Five copper bars have to be held together as a commutator, insulated from each other and from the shaft. Zero is the front of the bars' risers, rearward positive.

- Bars: 7.6 mm over the outside, 0.5 mm thick, 65° each, ending at 7.6 mm. Each has a 1.5 mm wide riser outward at the front and a claw at the rear, turned in at 45° to radius 2.4 mm.
- Brushes run from 3.1 to 7.1 mm; the rotor floats 0.2 mm either way.
- Shaft: 3.17 mm; glue is allowed.
- In front, an insulating sleeve ends at -0.9 mm. Its 5.2 mm bore is 5.5 mm deep, with a key 1.4 mm wide and 2.3 mm high on its floor, which sets the angle: it stands midway between two risers.
- A thrust washer runs at 9.7 mm.
- A ring varistor, 12.7 mm across with a 9.5 mm bore, lies on the risers from 0.5 to 1.5 mm.
- Wires are fused to the risers with a hot electrode. 6,500 rpm. UL 94 V-0.
- Make 500,000 a year.

The hot electrode works millimetres away, so the plastic must keep its shape when heated: PPS-GF40. It is moulded round the bars, which then need no fastening, and the bore is reamed to 3.2 mm to slide on the shaft.

Each bar is gripped at both ends. Behind the risers a band 9.4 mm across covers the first 2.4 mm, ending 0.5 mm short of the brush even with the rotor's float. At the rear the nose buries the claws, with about 0.75 mm of plastic left between claw and shaft.

Between the bars the barrel is only 7.1 mm across, so copper stands 0.25 mm proud and the slits are undercut without machining.

In front, a 0.9 mm flange seats on the sleeve. A 5.2 mm neck enters it for 5.2 mm, with a flared slot that finds the key. The rear face at 9.7 mm bears on the washer.

CAD program (CadQuery, mm):

```python
"""Commutator hub. Moulded round the five bars: its band grips them behind the risers, and its nose buries their claws."""

import cadquery as cq
from math import cos, radians, sin, tan

CAP_Z = 47.8  # the end cap's seat; sizes that end in _Z count from the motor's mounting face
SLIP_BORE = 3.2  # slides over the journals
BUSH_L = 4.5
WASHER_T = 0.5
END_PLAY = 0.4
COLLAR_D = 5
LEAD_IN = 0.3
SLOTS = 5
SLOT_PITCH = 360 / SLOTS
SHEET_T = 0.5
SHEETS = 42
CORE_L = SHEETS * SHEET_T
CORE_Z = 9
INSULATOR_T = 1
SLEEVE_BORE = COLLAR_D + 0.2
SLEEVE_L = 5.5  # stands past the end turns
DOG_W, DOG_H, DOG_PLAY = 1.4, 2.3, 0.05
WOUND_L = CORE_L + 2 * INSULATOR_T
WOUND_Z = CORE_Z - INSULATOR_T
FINE_DRAFT = 0.55
CAP_BOSS_H = BUSH_L
REAR_BUSH_Z = CAP_Z + CAP_BOSS_H
COMMUTATOR_D = 7.6
SEGMENT_T = 0.5
SEGMENT_ARC = SLOT_PITCH - 7
SEGMENT_L = 7.6
SEGMENT_NECK_L = 1.2
CLAW_W, CLAW_L, CLAW_ANGLE = 1.6, 1.4, 45  # dovetail under the hub's nose
CLAW_SET = 0.1  # the flat claw starts this far under the bar's crown
RISER_W = 1.5
RISER_BEND_R = 0.5
HOOK_R = 7.8  # where the wire lies in the hook
BARREL_D = COMMUTATOR_D - SEGMENT_T  # the bars lie half sunk in it, which leaves their slits undercut
HUB_BORE = SLIP_BORE
HUB_FLANGE_D = 9.4
HUB_FLANGE_T = 0.9
HUB_BAND_L = 2.4  # moulded over the bars' ends behind the risers
HUB_NECK_D = SLEEVE_BORE
HUB_NECK_L = SLEEVE_L - LEAD_IN
RISER_Z = WOUND_Z + WOUND_L + SLEEVE_L + HUB_FLANGE_T
HUB_BARREL_L = REAR_BUSH_Z - BUSH_L - END_PLAY / 2 - WASHER_T - RISER_Z


def rounded(corners):
    """A sketch through corners (x, y) or (x, y, radius)."""
    points = [corner[:2] for corner in corners]
    outline = cq.Sketch().polygon(points + points[:1])
    for x, y, radius in (corner for corner in corners if len(corner) == 3):
        outline = outline.reset().vertices(cq.selectors.NearestToPointSelector((x, y, 0))).fillet(radius)
    return outline.reset()


def lean(height, draft):
    """What a drafted wall gives way over its height."""
    return height * tan(radians(draft))


def polar(radius, angle):
    return cq.Vector(radius * cos(radians(angle)), radius * sin(radians(angle)))


def claw_line(depth):
    """Corners (r, z) of a bar's claw, at a depth under its outer face."""
    knee = cq.Vector(COMMUTATOR_D / 2 - CLAW_SET, SEGMENT_L + SEGMENT_T)
    tip = knee + polar(CLAW_L, 90 + CLAW_ANGLE) + polar(depth, 180 + CLAW_ANGLE)
    return [(knee.x - depth, SEGMENT_L), (knee.x - depth, knee.y - lean(depth, CLAW_ANGLE / 2), RISER_BEND_R + SEGMENT_T - depth), (tip.x, tip.y)]


def pressed_segment(riser_tip):
    """One copper bar of the commutator, with a straight riser along +X and a claw at the far end."""
    outer = COMMUTATOR_D / 2
    inner = outer - SEGMENT_T
    riser = rounded([(inner, SEGMENT_NECK_L), (inner, 0, RISER_BEND_R + SEGMENT_T), (riser_tip, 0), (riser_tip, SEGMENT_T),
                     (outer, SEGMENT_T, RISER_BEND_R), (outer, SEGMENT_NECK_L)])
    claw = rounded(claw_line(0) + claw_line(SEGMENT_T)[::-1])
    return (
        cq.Workplane("XZ")
        .moveTo(inner, SEGMENT_NECK_L)
        .rect(SEGMENT_T, SEGMENT_L - SEGMENT_NECK_L, centered=False)
        .revolve(SEGMENT_ARC, (0, 0, 0), (0, 1, 0))
        .rotate((0, 0, 0), (0, 0, 1), -SEGMENT_ARC / 2)
        .union(cq.Workplane("XZ").placeSketch(riser).extrude(RISER_W / 2, both=True))
        .union(cq.Workplane("XZ").placeSketch(claw).extrude(CLAW_W / 2, both=True))
    )


def in_hub(segment):
    """All bars where they stand in the hub."""
    return [segment.rotate((0, 0, 0), (0, 0, 1), (k + 0.5) * SLOT_PITCH) for k in range(SLOTS)]


def moulded_hub():
    """The hub's outside and bore; z = 0 is the front of the risers."""
    bore, rim, barrel, neck = HUB_BORE / 2, HUB_FLANGE_D / 2, BARREL_D / 2, HUB_NECK_D / 2
    front = -HUB_FLANGE_T - HUB_NECK_L
    section = rounded([(bore, front + LEAD_IN), (bore + LEAD_IN, front), (neck - lean(HUB_NECK_L, FINE_DRAFT), front, LEAD_IN), (neck, -HUB_FLANGE_T),
                       (rim, -HUB_FLANGE_T, LEAD_IN), (rim, HUB_BAND_L, LEAD_IN), (barrel, HUB_BAND_L),
                       (barrel - lean(HUB_BARREL_L - HUB_BAND_L, FINE_DRAFT), HUB_BARREL_L, LEAD_IN), (bore, HUB_BARREL_L)])
    # slot for the insulator's dog
    slot = cq.Workplane("XY", origin=(0, 0, front)).box(HUB_NECK_D, DOG_W + DOG_PLAY, DOG_H, centered=(False, True, False))
    slot_lead_in = cq.Workplane("YZ", origin=(0, 0, front)).polygon(4, DOG_W + DOG_PLAY + 2 * LEAD_IN).extrude(HUB_NECK_D)
    return (
        cq.Workplane("XZ")
        .placeSketch(section)
        .revolve(360, (0, 0, 0), (0, 1, 0))
        .cut(slot)
        .cut(slot_lead_in)
    )


hub = moulded_hub()
for bar in in_hub(pressed_segment(HOOK_R)):
    hub = hub.cut(bar)

result = hub
```
